This part is the side wall of an arc chute in a 10 kA breaker. Two per pole, facing each other, carry nine steel plates and keep them insulated from one another; adjacent plates differ by 25 to 30 V while the arc burns.

Each wall sits in a pocket of the case, 17.2 mm wide and 25.2 mm high. Heights count from the pocket's lower edge. The plates stand upright across the pocket's width, centred in it at 1.7 mm pitch, and end at 17.1 mm. From their side edges to the bottom of the pocket there is 1.5 mm.

Every plate is 0.8 mm thick and has a tab 5 mm wide, centred at 8.1 mm, that sticks out 1.5 mm as delivered. Once joined, the tabs must stay clear of the case. The arc enters above the plates, and the sides must be lined there too, with a material that helps to cool it. One design should serve left and right. Yearly need: 400,000.

Glass-filled polyamide in a V0 grade insulates the plates, and its surface gives off gas in the arc's heat, which helps to cool the arc. The cheek is 17 x 25 mm, 0.2 mm under the pocket each way, so it lines the 8 mm above the plates as well.

Nine slots of 0.9 x 5.2 mm take the tabs with 0.1 and 0.2 mm of play. The webs between them are 1.7 - 0.9 = 0.8 mm wide.

The 1.5 mm beside the plates has to hold both the wall and the joint. The cheek is therefore 1.4 mm thick, with a groove 7 mm wide and 0.5 mm deep across its outer face. The tabs stand 0.6 mm above the groove's floor and are staked down to 0.5 mm, flush with the outer face and 0.1 mm from the case. Without the groove the heads would have only 0.1 mm.

Slots and groove all form along one mould pull. The layout is symmetrical about the centre line, so the same moulding fits either side.

CAD program (CadQuery, mm):

```python
"""Arc cheek. Holds the plates, and rises above them as a gassing wall where the arc enters.
Heights count from the cheek's own lower edge, 0.1 mm above the pocket's."""

import cadquery as cq

PLAY = 0.2
ARC_PLATES = 9
ARC_PITCH = 1.7
ARC_T = 0.8
ARC_CHEEK, ARC_TAB, ARC_TAB_Z, ARC_STAKE = (17, 25, 1.4), 5, 8, (6, 0.5)


wide, high, thick = ARC_CHEEK
cheek = (
    cq.Workplane("YZ")
    .box(wide, high, thick, centered=(True, False, False))
    .edges("|X")
    .fillet(0.8)
)
slots = (
    cq.Workplane("YZ", origin=(0, 0, ARC_TAB_Z))
    .rarray(ARC_PITCH, 1, ARC_PLATES, 1)
    .rect(ARC_T + 0.1, ARC_TAB + PLAY)
    .extrude(thick)
)
groove = (  # groove for the staked tabs
    cq.Workplane("YZ", origin=(thick, 0, ARC_TAB_Z))
    .rect(wide, ARC_STAKE[0] + 1)
    .extrude(-ARC_STAKE[1])
)

result = cheek.cut(slots).cut(groove)
```
